Inside a survey drone, a satellite antenna with a built-in compass must stand well above the battery packs and their power wires. Design its support. The datum is the deck's top, at the middle of the craft, x fore and aft.

The antenna is a puck, 66 mm in diameter and 18 high, 48 g, with two M3 threads in its base at y = ±17. The packs are 66 mm high and leave a lane 71 mm wide along x. In the lane stands the autopilot on a plate, 88 × 54 mm, 30 mm high in all, which needs air and access for its leads. The deck is solid for feet between 60 and 92 mm fore and aft. The lid's inside is 170 mm up.

Rotor blades pass at 71 Hz in hover, and the support mustn't resonate there. The compass rules out magnetic metals. Number needed: 200 a year.

A square portal over the autopilot would sway fore and aft, so I lean the legs together into an A. They rise at 61° from feet beyond the autopilot and all but meet under the antenna, 104 mm up, which is 38 mm above the packs.

It is one strip of 1.2 mm 5052-H32, cut by laser and bent four times. The alloy isn't magnetic and takes the 1.5 mm bend radius. The strip is 68 mm wide and nearly fills the lane, since width is what resists sideways rocking. Each foot has two M3 holes, 58 mm apart.

Two windows of 42 × 52 mm in each leg save mass and let air and leads through. They leave 8 mm bars at the edges and a crossbar between. I estimate 110 Hz fore and aft. Sideways the deck flexes too, and 75 to 90 Hz is close to the blades' 71, so that needs a test.

The part in build123d (millimetres):

```python
"""Antenna bridge. An A that holds the satellite antenna and compass over the packs, away from the power wires. Its legs all but meet and its feet fill the lane between the packs: it sways at 110 Hz, and rocks with the deck at 75 to 90."""

import math
from build123d import *

M3_CLEAR = 3.4
UP = (Align.CENTER, Align.CENTER, Align.MIN)
CORNERS = [(1, 1), (-1, 1), (-1, -1), (1, -1)]
BRIDGE_HALF, BRIDGE_H, BRIDGE_SLOPE, BRIDGE_W, BRIDGE_FOOT, BRIDGE_T, BRIDGE_BEND = 70, 104, 61, 68, 18, 1.2, 1.5
BRIDGE_SCREWS = [(81 * i, 29 * j) for i, j in CORNERS]
PUCK_SCREWS = [(0, 17), (0, -17)]


def tan(angle):
    return math.tan(math.radians(angle))


ENDS = [Rot(0, 0, 0), Rot(0, 0, 180)]


def outline(points, plane=Plane.XY):
    with BuildSketch(plane) as sketch:
        with BuildLine():
            Polyline(*points, close=True)
        make_face()
    return sketch.sketch


def strip(corners, thickness, radius):
    """The section of a bent strip. The corners run along one face, with the metal on the right; radius is the inner one."""
    points = [Vector(*p) for p in corners]
    ways = [(b - a).normalized() for a, b in zip(points, points[1:])]
    rights = [Vector(w.Y, -w.X) for w in ways]
    other = [p + (a + b) * (thickness / (1 + a.dot(b))) for p, a, b in zip(points, [rights[0], *rights], [*rights, rights[-1]])]
    with BuildSketch() as section:
        add(outline(points + other[::-1]))
        for p, q, a, b in zip(points[1:], other[1:], ways, ways[1:]):
            inner, outer = (p, q) if a.cross(b).Z > 0 else (q, p)
            fillet(section.vertices().sort_by_distance(inner)[0], radius)
            fillet(section.vertices().sort_by_distance(outer)[0], radius + thickness)
    return section.sketch


BRIDGE_WINDOW, BRIDGE_WINDOWS = (42, 52), (36, 86)  # their middles, up each leg
BRIDGE_TOP = BRIDGE_HALF - (BRIDGE_H - BRIDGE_T) / tan(BRIDGE_SLOPE)

half = [(BRIDGE_TOP, BRIDGE_H), (BRIDGE_HALF, BRIDGE_T), (BRIDGE_HALF + BRIDGE_FOOT, BRIDGE_T)]
legs = [end * Pos(BRIDGE_HALF, 0, BRIDGE_T) * Rot(0, BRIDGE_SLOPE, 0) for end in ENDS]
with BuildPart() as bridge:
    with BuildSketch(Plane.XZ):
        add(strip([*[(-x, z) for x, z in half[::-1]], *half], BRIDGE_T, BRIDGE_BEND))
    extrude(amount=BRIDGE_W / 2, both=True)
    with BuildSketch(*legs):
        with Locations(*[(-s, 0) for s in BRIDGE_WINDOWS]):
            RectangleRounded(*BRIDGE_WINDOW, 5)
    extrude(amount=-BRIDGE_T, mode=Mode.SUBTRACT)
    with Locations(*PUCK_SCREWS, *BRIDGE_SCREWS):
        Cylinder(M3_CLEAR / 2, BRIDGE_H, align=UP, mode=Mode.SUBTRACT)

result = bridge.part
```
